Here is the edge member at each end of a carrier's load deck, 1,200 mm wide overall. A 3 mm cap closes each end of it, within that width.

Measured from the deck's centre line, the two side rims, 40 x 40 mm, butt against its inner face at 580 mm. They are its only supports. The 3 mm deck plate lies on top, flush with the side rims, and is held by 6.3 mm tapping screws at 0 and 580 mm each side, on the member's middle line.

Crates are slid on over this edge. While the machine stands, a 500 kg crate can rest half on it, so reckon with 2.45 kN at mid-span. The deck lives outdoors. A hundred a year.

The crate decides the steel. Between the side rims the span is 1,160 mm, so 2,450 N in the middle gives 2,450 x 1,160 / 4 = 710 N m. The height is set at 40 mm by the side rims.

With a 40 x 40 x 2 tube the weakest place is the middle screw hole, right where the moment peaks: 710,000 / 3,150 = 225 MPa. S235 would be at its limit, so the tube is S355.

It is sawn square at 1,194 mm, which leaves 3 mm at each end for the caps. Three 5.4 mm pilot holes in the top wall take the tapping screws. They are drilled after welding, so that they match the plate. A 5 mm drain in the underside lets out water that creeps in past the screws.

The model, in OpenSCAD:

```openscad
// End rim, along z from one sawn end: the deck's centre line is at z = 597, and +y is up.

$fn = 96;
eps = 0.01;

DECK_TUBE = [40, 40, 2, 4];  // width, height, wall, corner radius
VENT = 5;  // vent and drain of each tube that welding closes
DECK_W = 1200;
RIM = DECK_TUBE[0];
CAP_T = 3;
RIM_X = (DECK_W - RIM) / 2;
END_SCREW_XS = [-RIM_X, 0, RIM_X];
DECK_PILOT = 5.4;

END_RIM_L = DECK_W - 2 * CAP_T;

// Holes: z, diameter, depth; positive depths go down from the top, negative ones up from underneath
DRAINS = [[60, VENT, -6]];  // underneath
END_RIM_HOLES = [for (x = END_SCREW_XS) [END_RIM_L / 2 + x, DECK_PILOT, 6]];
holes = concat(DRAINS, END_RIM_HOLES);

w = DECK_TUBE[0];
h = DECK_TUBE[1];
wall = DECK_TUBE[2];
r = DECK_TUBE[3];

module rounded_rectangle(w, h, r) {
    offset(r = r)
        square([w - 2 * r, h - 2 * r], center = true);
}

module drilling(z, d, depth) {
    side = sign(depth);
    translate([0, side * (h / 2 + eps), z])
        rotate([side * 90, 0, 0])
            cylinder(d = d, h = abs(depth) + eps);
}

difference() {
    linear_extrude(height = END_RIM_L)
        difference() {
            rounded_rectangle(w, h, r);
            rounded_rectangle(w - 2 * wall, h - 2 * wall, r - wall);
        }
    for (hole = holes)
        drilling(hole[0], hole[1], hole[2]);
}
```
